- Two of these keep a pool cleaner on the floor against a float holding 280 ml of air. Each must weigh at least 145 g.
- Datum: a vertical mounting plane, and a level line on it through two fixing points 44 mm apart.
- Body: at each point a round post, 8.4 mm across, stands 6 mm proud of the plane, with a 3.3 mm bore at least 9.6 mm deep. There is no wall at the plane itself: the part rests on the ends of the posts.
- Room: 8.3 mm below the line and 55 mm each way from the middle. In the middle, a sloping cover leaves about 18 mm above the line at 11 mm out from the plane, and 5 mm at 25 mm out. Toward the cleaner's rear it closes in: 10 mm from the middle it leaves about 10 mm above the line at 11 mm out, 52 mm from the middle about 1 mm, and 33 mm from the middle it is about 1 mm below the line at 25 mm out. Close to the plane there is more height in the middle.
- The same piece must fit left and right.
- Environment: chlorinated water, always wet in season.
- 60,000 a year.

The space is small and oddly shaped, so the material must be dense and take a free form. Zinc die-casting does both at this volume. Steel would rust where its coating chips. The casting is tumbled and powder-coated.

The outline is symmetrical about its middle, so one die serves both sides. It is 106 mm long and 25 mm deep, lowest at the outside where the cover slopes down, with a peak at the mounting plane. That gives about 24.2 cm³, or 162 g at 6.7 g/cm³.

Two sockets, 6 mm deep with 0.2 mm of radial play, drop over the posts and take the side load off the screws. The 4.2 x 13 mm screws pass through 4 mm of metal and hold in 9 mm of post. Their heads sit in slots that run out at the top. Fourteen 3 mm cored holes thin the thick middle so that it freezes evenly. All recesses are drafted.

The part in CadQuery (millimetres):

```python
"""Ballast."""

import cadquery as cq

PLAY = 0.2
BALLAST_DRAFT = 1.2
BALLAST = {0: [(53, -7.6), (53, 1), (31, 6), (5, 24)], 3: [(52.8, -7.5), (52.8, 0.8), (29, 5.9), (4.5, 23.5)], 11: [(52, -7.3), (52, -0.5), (12, 5.7), (3, 8)],
           18: [(45, -7.1), (45, -0.8), (14, 4.4), (3, 5.6)], 25: [(33, -6.9), (33, -2.5), (13, 1.5), (3, 3)]}
BALLAST_CORE_D, BALLAST_CORES = 3, [(side * x, y) for side in (1, -1) for x, y in ((45, -3), (38, -2.5), (31, -1.5), (11, -1), (3.5, 0), (12, 7), (3.5, 9))]
SCREW_PITCH = 44
SCREW_HOLE_D = 4.6
SCREW_SEAT = 10
HEAD_ROOM_D = 9
BOSS_D = 8.4
BOSS_SOCKET = 6


def screw_places():
    """The two fixing points."""
    return [(x, 0) for x in (-SCREW_PITCH / 2, SCREW_PITCH / 2)]


def make_ballast():
    """One of two zinc weights. XY is the mounting plane, with the origin midway between the fixing points: x along the level line, y up, z outward."""
    outlines = []
    for depth, half in BALLAST.items():
        points = half + [(-x, y) for x, y in half[::-1]]
        outline = cq.Wire.makePolygon([cq.Vector(x, y, depth) for x, y in points], close=True)
        outlines.append(outline.fillet2D(2, outline.Vertices()))
    ballast = cq.Workplane(obj=cq.Solid.makeLoft(outlines, True))

    # Sockets for the body's bosses, screw holes, and room for the heads
    socket = (
        cq.Workplane("XZ")
        .polyline([
            (0, 0),
            (BOSS_D / 2 + PLAY + 0.25, 0),
            (BOSS_D / 2 + PLAY, BOSS_SOCKET),
            (SCREW_HOLE_D / 2, BOSS_SOCKET),
            (SCREW_HOLE_D / 2 + 0.2, SCREW_SEAT),
            (0, SCREW_SEAT),
        ])
        .close()
        .revolve(360, (0, 0), (0, 1))
    )
    for x, y in screw_places():
        ballast = ballast.cut(socket.translate((x, y, 0)))
    head_room = (
        cq.Workplane("XY", origin=(0, HEAD_ROOM_D, SCREW_SEAT))
        .pushPoints(screw_places())
        .slot2D(3 * HEAD_ROOM_D, HEAD_ROOM_D, 90)
        .extrude(max(BALLAST), taper=-BALLAST_DRAFT)
    )
    ballast = ballast.cut(head_room)

    # Cored holes let the thick middle freeze
    cores = (
        cq.Workplane("XY")
        .pushPoints(BALLAST_CORES)
        .circle(BALLAST_CORE_D / 2)
        .extrude(max(BALLAST), taper=-BALLAST_DRAFT)
    )
    return ballast.cut(cores)


result = make_ballast()
```
